Behind the impeller of a small water jet the flow still spins. This part straightens it and carries the bush that steadies the shaft's tail. Its front face is z = 0, with aft positive. It slides into a 69 mm bore, in line with a 64.6 mm pump bore, and a nozzle closes it in at z = 26. A half-round notch in the bore's wall, 6.35 mm wide, 3.2 mm deep and from z = 23.5 aft, may be used against turning. The impeller's hub is 24 mm across; its M8 locknut reaches in to z = 5.2. The bush is 10 mm across, from z = 10 to 22. The nozzle narrows to 46.8 mm at z = 44 and ends at 63 with a 40 mm mouth. A finger must not pass. Torque is up to 1.4 N m, in fresh water; 400 a year.

Ring, vanes and hub must hold the bush on the pump's axis, so they are one piece. Twisted vanes between two round walls suit investment casting, in A356. Afterwards the ring is turned to 68.86 mm and the bush's seat bored to 10 mm in the same chucking, so that both share one axis, and the part is powder coated with its fits masked.

Five vanes, 2.8 mm thick, meet the swirl at a slant and leave it straight, over 16° of twist. With a 25.7 mm length the ring keeps 0.3 mm of end play.

A cast key, 4.4 mm wide, sits in the notch. At 35 mm radius it takes 1.4 / 0.035 = 40 N.

The hub stays 24 mm thick past the nozzle's narrow point, where the gap is 11.4 mm: too small for a finger, yet with the area of the mouth. It then tapers to 8 mm. Inside are room for the nut and the bush's seat, and a 3 mm hole in the tail lets the bush's water out.

The model, in CadQuery:

```python
"""Stator."""

import math
import cadquery as cq

WALL = 3
SHEER_Z = 205  # from here to transom_x: the boat's raked stern wall, which sets the ring's length
TRANSOM_X, TRANSOM_FOOT_X, CHINE_Z = 1562, 1552, 10  # that wall's top and foot, and the foot's height
JET_X = 1305
SHAFT_Z = 68
RAKE = math.degrees(math.atan((TRANSOM_X - TRANSOM_FOOT_X) / (SHEER_Z - WALL - CHINE_Z)))


def transom_x(z):
    return TRANSOM_FOOT_X + (z - CHINE_Z) * math.tan(math.radians(RAKE))


IMPELLER_D = 64
TIP_GAP = .3
HUB_D = 24
PUMP_BORE = IMPELLER_D + 2 * TIP_GAP
WEDGE_T = 5
BARREL_AT = 204
BARREL_D = 76
BARREL_FLANGE_T = 5
STATOR_AT = 232
STATOR_D = 69
BARREL_SEAT = transom_x(SHAFT_Z) + WEDGE_T - JET_X - BARREL_AT
BARREL_L = BARREL_SEAT + BARREL_FLANGE_T
KEY_OUT = 1.6
KEY_L = 2
KEY_T = 4.4
NOZZLE_PILOT = 2
THROAT_AT = 16
STATOR_L = BARREL_AT + BARREL_L - NOZZLE_PILOT - STATOR_AT - .3  # with its end play
STATOR_FIT_D, STATOR_LIP_D, STATOR_LIP = STATOR_D - .14, STATOR_D - .6, STATOR_L - KEY_L - .6  # the ring is turned, with room for a hard coat in the 69 mm bore; its lip with the key stays as cast
VANES, VANE_T, VANE_TURN, TAIL_CONE_L, NUT_ROOM = 5, 2.8, 16, 35, (17, 6)
BUSH_AT = 10
BUSH_D = 10
BUSH_L = 12
TAIL_HOLE_D = 3
STATOR_END, BUSH_END, HOLLOW_END = STATOR_L + TAIL_CONE_L, BUSH_AT + BUSH_L, 44
STATOR_HUB_OUT = [(HUB_D, 0), (HUB_D, STATOR_L + NOZZLE_PILOT + THROAT_AT + 2), (HUB_D - 6, STATOR_END - 7), (8, STATOR_END)]
STATOR_HUB_IN = [(NUT_ROOM[0], 0), NUT_ROOM, (BUSH_D, BUSH_AT), (BUSH_D, BUSH_END), (BUSH_D - 1, BUSH_END), (BUSH_D - 1, HOLLOW_END), (TAIL_HOLE_D, HOLLOW_END), (TAIL_HOLE_D, STATOR_END)]


def turned(outside, inside):
    """A turned piece from its outside and inside corners (diameter, z), both from its lower end up."""
    points = [(d / 2, z) for d, z in outside + inside[::-1]]
    return cq.Workplane("XZ").polyline(points).close().revolve(360, (0, 0, 0), (0, 1, 0))


def collar(inner, outer, z0, z1):
    return turned([(outer, z0), (outer, z1)], [(inner, z0), (inner, z1)])


VANE_PLACES = [cq.Location((0, 0, STATOR_L * k / 4), (0, 0, 1), VANE_TURN * (1 - k / 4) ** 2) for k in range(5)]  # a vane meets the swirl at a slant and leaves it straight


def stator_body(hub, ring_d):
    vane_w = (PUMP_BORE - HUB_D) / 2 + 2
    section = cq.Workplane("XY").center(HUB_D / 2 - 1 + vane_w / 2, 0).rect(vane_w, VANE_T).val()
    vane = cq.Workplane(obj=cq.Solid.makeLoft([section.moved(place) for place in VANE_PLACES]))

    body = turned([(ring_d, 0), (ring_d, STATOR_LIP), (STATOR_LIP_D, STATOR_LIP), (STATOR_LIP_D, STATOR_L)], [(PUMP_BORE, 0), (PUMP_BORE, STATOR_L)])
    body = body.union(hub)
    for k in range(VANES):
        body = body.union(vane.rotate((0, 0, 0), (0, 0, 1), 360 * k / VANES))
    key = (
        cq.Workplane("XY")
        .box(KEY_OUT + 1, KEY_T, STATOR_L - STATOR_LIP, centered=(False, True, False))
        .translate((-STATOR_D / 2 - KEY_OUT, 0, STATOR_LIP))
    )  # the key
    return body.union(key)


stator = stator_body(turned(STATOR_HUB_OUT, STATOR_HUB_IN), STATOR_FIT_D)
result = stator.cut(collar(STATOR_FIT_D, BARREL_D, 0, STATOR_L - KEY_L))
```
